A heavy robot arm turns about its vertical axis as this gear rolls inside a ring of 144 internal teeth, module 6, with its axis 342 mm from the ring's and 120 mm of tooth width counted up from the gear's lower end, the datum. Only a double-row taper roller bearing carries it, 140 mm in the bore and 104 wide, with its lower face at 128 mm; an external spline of module 3 with 32 teeth, 102 mm over the tips, enters from above and drives it between 170 and 220 mm. The gear must drop through a 200 mm hole and end below 290 mm; it passes 6,250 N m at 16 rpm, and 14,600 N m in an emergency stop, in grease, and 30 are needed a year.

The centre distance fixes the teeth: 144 - 2 x 342/6 = 30. Their tips, 192 mm across, pass the hole with 4 mm all round.

The tangential force is 6,250 N m / 90 mm = 69 kN, or 74 kN with the 20° pressure angle, and 172 kN in an emergency stop. At the bearing's shoulder, 68 mm from the middle of the teeth, a section of 140 over 106 mm sees 28 MPa of bending, and 65 in the stop. The gear can therefore be hollow and take the spline inside the bearing.

It is turned from tempered 42CrMo4 tube. The bore is 106 mm on both sides of the spline, so the broach runs clear. The teeth are hobbed and induction-hardened. The bearing seat is ground 0.03 mm oversize, because the inner rings turn under the load. An M130 x 2 thread above it takes a lock nut, and the seat ends 2 mm short of the bearing's upper face, so that the nut clamps the rings.

CAD program (CadQuery, mm):

```python
"""Slew pinion."""

import math
import cadquery as cq


def polar(r, angle):
    return r * math.cos(math.radians(angle)), r * math.sin(math.radians(angle))


class Turned:
    """A round piece along z from 0: steps of (diameter, where the step ends), outside and inside."""

    def __init__(self, outside, inside, edge=0.5):
        self.outside = outside
        self.inside = inside
        self.edge = edge  # chamfer of every outside corner


GRIP = 0.02
BACKLASH = 0.05  # of the module, on each gear
PINION_BEARING = (140, 210, 104)
PINION_NUT = (130, 2, 165, 28)
SLEW_MODULE = 6
PINION_TEETH = 30
SLEW_FACE = 120
PINION_SHOULDER = SLEW_FACE + 8
PINION_NUT_AT = PINION_SHOULDER + PINION_BEARING[2]
PINION_LONG = PINION_NUT_AT + PINION_NUT[3] + 2
STUB_MODULE = 3
STUB_TEETH = 32
STUB_FACE = 50
STUB_AT = 170
STUB_ROOM = STUB_MODULE * (STUB_TEETH + 2) + 4
SLEW_PINION = Turned([(SLEW_MODULE * (PINION_TEETH + 2), SLEW_FACE), (160, PINION_SHOULDER), (PINION_BEARING[0] + 1.5 * GRIP, PINION_NUT_AT - 2), (PINION_NUT[0] - 3, PINION_NUT_AT + 5), (PINION_NUT[0], PINION_LONG)],
                     [(STUB_ROOM, STUB_AT), (STUB_MODULE * (STUB_TEETH - 1.6), STUB_AT + STUB_FACE), (STUB_ROOM, PINION_LONG)], 1)  # its seat is m6


def contour(steps, edge, inside=False):
    """(radius, z) along one side of a stepped round piece, with its outside corners chamfered."""
    sign, points, start = -1 if inside else 1, [], 0
    for k, (d, end) in enumerate(steps):
        for z, neighbour, inward in ((start, k - 1, 1), (end, k + 1, -1)):
            proud = d > 0 and edge and (not 0 <= neighbour < len(steps) or sign * (d - steps[neighbour][0]) > 2 * edge)
            points += [(d / 2 - sign * edge, z), (d / 2, z + inward * edge)][::inward] if proud else [(d / 2, z)]
        start = end
    return points


def lathed(piece):
    """The half section of a Turned piece, revolved about z."""
    section = contour(piece.outside, piece.edge) + contour(piece.inside, piece.edge, True)[::-1]
    return cq.Workplane("XZ").polyline(section).close().revolve(360, (0, 0, 0), (0, 1, 0))


def toothed(module, teeth, thin, addendum=1.0, dedendum=1.25):
    """Involute teeth of 20 degrees with a tooth on +x, and the root that a hob's rounded nose leaves; thin is taken off each tooth."""
    pitch, nose, pressure, step = module * teeth / 2, 0.2 * module, math.radians(20), 360 / teeth
    tip, deep, thick = pitch + addendum * module, dedendum * module - nose, math.pi * module / 2 - thin
    land = (math.pi * module - thick) / 2 - deep * math.tan(pressure) - nose / math.cos(pressure)

    def root(t):
        out, rolled = pitch - deep - nose * math.cos(t), deep * math.tan(t)
        side = rolled + nose * math.sin(t)
        return math.hypot(out, side), step / 2 - math.degrees(math.atan2(side, out) - (rolled - land) / pitch)

    def flank(r):
        involute = [math.tan(a) - a for a in (pressure, math.acos(min(1, pitch * math.cos(pressure) / r)))]
        return r, math.degrees(thick / (2 * pitch) + involute[0] - involute[1])

    low = [root(math.radians(t)) for t in (0, 25, 45, 60, 70)]
    high = [low[-1], *(flank(low[-1][0] + (tip - low[-1][0]) * k / 5) for k in range(1, 6))]
    bottom, foot = low[0]

    def placed(curve, side, middle):
        return [polar(r, middle + side * angle) for r, angle in curve]

    profile = cq.Workplane("XY").moveTo(*polar(bottom, -foot))
    for k in range(teeth):
        middle = k * step
        profile = (
            profile
            .spline(placed(low[1:], -1, middle), includeCurrent=True)
            .spline(placed(high[1:], -1, middle), includeCurrent=True)
            .threePointArc(polar(tip, middle), polar(tip, middle + high[-1][1]))
            .spline(placed(high[-2::-1], 1, middle), includeCurrent=True)
            .spline(placed(low[-2::-1], 1, middle), includeCurrent=True)
            .threePointArc(polar(bottom, middle + step / 2), polar(bottom, middle + step - foot))
        )
    return profile.close()


def tooth_gaps(module, teeth, face):
    gear = toothed(module, teeth, BACKLASH * module, 1.05).extrude(face)
    return cq.Workplane("XY").circle(module * (teeth + 4) / 2).extrude(face).cut(gear)


def pinion_spline():
    """The slew pinion's splined bore."""
    return toothed(STUB_MODULE, STUB_TEETH, 0, 1.2).extrude(STUB_FACE).translate((0, 0, STUB_AT))


result = (
    lathed(SLEW_PINION)
    .cut(tooth_gaps(SLEW_MODULE, PINION_TEETH, SLEW_FACE))
    .cut(pinion_spline())
)
```
